- One of two upright walls that hold and guard the camera in a quadcopter's nose; 2,000 a year.
- Datum: the lower plate's top face, directly under the camera's tilt axis. Distances run toward the tail.
- Plates above and below: 2 mm thick, 35 mm apart, drawn together by standoffs. Both have slots 2.2 mm wide: 8.2 mm long centred at -8 mm, and 16.2 mm long centred at +18 mm.
- Camera: 19 mm wide, 9 g. M2 threads in its side lie on the tilt axis, 13 mm up, and 6 mm behind it.
- The pilot sets the tilt by hand, from level to at least 30° up. It must then hold, and stop at both ends.
- Lens: 15.5 mm across, reaching 19 mm ahead of the axis.
- The camera's three 0.9 mm wires pass out sideways through one of the walls, 10 mm up and 19.5 mm behind the axis.
- At the walls, the plates' front edges lie at least 21 mm ahead of the axis.
- Nose-first knocks are common.

A flat wall can be pivot, stop and guard at once, so I laser-cut it from 2 mm 6061-T6.

A 2.2 mm hole takes the pivot screw. A curved slot at 6 mm radius spans 35° and takes the second: its ends are the stops, and tightening both screws clamps the tilt.

Tabs at top and bottom enter the plates' slots with 0.2 mm of play in length, and chamfered tips lead them in. The shoulders are 35.1 mm apart, 0.1 mm more than the standoffs, so the plates pinch the wall and it needs no screws of its own. Small round reliefs at the tabs' roots let the shoulders seat flat.

As the camera tilts, the lens's lower rim swings to 20.3 mm ahead of the axis. The wall's front edge stands 22 mm ahead there, so it meets a flat obstacle first; a slim branch can still reach the lens between the walls. A 13 x 21 mm window behind the camera lets its wires out and saves mass.

The part in build123d (millimetres):

```python
"""Cage side. Drawn flat: x runs toward the tail and is -138 at the datum, y is the height above the lower plate."""

from build123d import *

M2_HOLE = 2.2
BUTTON_HEADS = {3: (5.7, 1.65, 2), 4: (7.6, 2.2, 2.5), 5: (9.5, 2.75, 3)}  # ISO 7380: across, high, key
BRACE_T = 3
BOTTOM_T = CLAMP_T = TOP_T = CAGE_T = 2
PLATE_R = 2.5
STANDOFF_L = 35
DECK = BUTTON_HEADS[3][1] + BRACE_T  # the lower plate's top face above the ground; it cancels out in the pivot's height
CAMERA_Y = -138
CAMERA_Z = DECK + 13
TILT_MAX = 35
TILT_R = 6
CAGE_FRONT, CAGE_BULGE, CAGE_BACK = -157, -160, -106
TABS = [(-146, 8), (-120, 16)]
TAB_RELIEF = 1.6
TAB_LEAD = 0.5
CAGE_PINCH = 0.1  # the shoulders stand so much taller than the standoffs, and the plates clamp them
CAGE_WINDOW = (-118.5, 13, 21)  # middle, length, height

pivot, low, high = (CAMERA_Y, CAMERA_Z - DECK), -CAGE_PINCH / 2, STANDOFF_L + CAGE_PINCH / 2
with BuildPart() as side:
    with BuildSketch() as plan:
        Polygon((CAGE_FRONT, low), (CAGE_BACK, low), (CAGE_BACK, high), (CAGE_BULGE, high), (CAGE_BULGE, pivot[1]), align=None)
        for y, length in TABS:
            with Locations((y, -BOTTOM_T)):
                Rectangle(length, BOTTOM_T + STANDOFF_L + TOP_T, align=(Align.CENTER, Align.MIN))
            with Locations((y, STANDOFF_L / 2)), GridLocations(length + TAB_RELIEF, high - low, 2, 2):
                Circle(TAB_RELIEF / 2, mode=Mode.SUBTRACT)  # relief at each shoulder
        tips = plan.vertices().group_by(Axis.Y)
        chamfer(tips[0] + tips[-1], TAB_LEAD)
        with Locations((CAGE_WINDOW[0], STANDOFF_L / 2)):
            RectangleRounded(*CAGE_WINDOW[1:], PLATE_R, mode=Mode.SUBTRACT)
        with Locations(pivot):
            Circle(M2_HOLE / 2, mode=Mode.SUBTRACT)
        with BuildLine(mode=Mode.PRIVATE) as swing:
            CenterArc(pivot, TILT_R, 0, -TILT_MAX)
        SlotArc(swing.edges()[0], M2_HOLE, mode=Mode.SUBTRACT)
    extrude(amount=CAGE_T)

result = side.part
```
